A trailer's nose rests on a ball joint on top of a small crawler. This part stands on a 5 mm steel base plate and houses the joint. Heights are from the plate's top face.

- Inside it stack a bronze race, a bronze cap and a steel lock ring, all 49.88 mm in diameter, up to height 44.5.
- The lock ring has a groove 8.6 mm wide and 45.8 mm in diameter, centred at 37.5. It must be locked there, and released for service.
- The ball's centre is at 18. Sideways load there: 3.1 kN from any direction. The 4.4 kN nose load passes through the race into the plate.
- If the trailer lifts the machine, the lock ring pulls up with 0.45 kN.
- The deck's channel is 80 mm wide. At full tilt the head above comes down to 48.
- Rain and road dirt; 1,000 a year.

It is a short tube, turned from S355 so that it can be welded to the plate. With 60 mm outside and 50 inside, the sideways load bends its foot by only 3,100 × 18 / 10,980 = 5 MPa. The 5 mm wall is there for the threads: it holds about three turns of each M8 set screw.

Four such screws, a quarter turn apart at height 37.5, stand in the lock ring's groove. They hold the ring against lifting and back out for service.

The foot has a 4 mm fillet weld all round, which makes it 68 mm across, inside the 80 mm channel. Welding would pull the bore out of round, so it is rough bored first and finished to 50 mm afterwards; plating follows. At 46 mm high it covers the lock ring and stays 2 mm under the tilted head.

CAD program (build123d, mm):

```python
"""Socket."""

from build123d import *

CHANNEL_Z = 163
BASE_T = 5
SOCKET_D, SOCKET_BORE, SOCKET_TOP, SOCKET_SCREW_Z, SOCKET_BEAD = 60, 50, 214, 205.5, 4
SOCKET_Z = CHANNEL_Z + BASE_T


def turned(profile):
    """Within a BuildPart: turns the half section, given as (radius, z), about z. A third number is the radius of an arc that ends there, positive if it bends left."""
    with BuildLine(Plane.XZ) as outline:
        for start, end in zip(profile, profile[1:] + profile[:1]):
            if len(end) > 2:
                RadiusArc(start[:2], end[:2], -end[2])
            else:
                Line(start[:2], end[:2])
    revolve(Face(Wire(outline.edges())), Axis.Z)


SOCKET_H = SOCKET_TOP - SOCKET_Z


def socket_profile():
    r, bore = SOCKET_D / 2, SOCKET_BORE / 2
    return [(bore, 0), (r + SOCKET_BEAD, 0), (r + SOCKET_BEAD, 0.5), (r, SOCKET_BEAD + 0.5, 1.5 * SOCKET_BEAD), (r, SOCKET_H - 0.7), (r - 0.7, SOCKET_H), (bore + 0.5, SOCKET_H), (bore, SOCKET_H - 0.5)]


with BuildPart() as socket:
    turned(socket_profile())
    with Locations(*[Location((0, 0, SOCKET_SCREW_Z - SOCKET_Z), turn) for turn in ((90, 0, 0), (0, 90, 0))]):
        Cylinder(8 / 2, 2 * SOCKET_D, mode=Mode.SUBTRACT)

result = socket.part
```
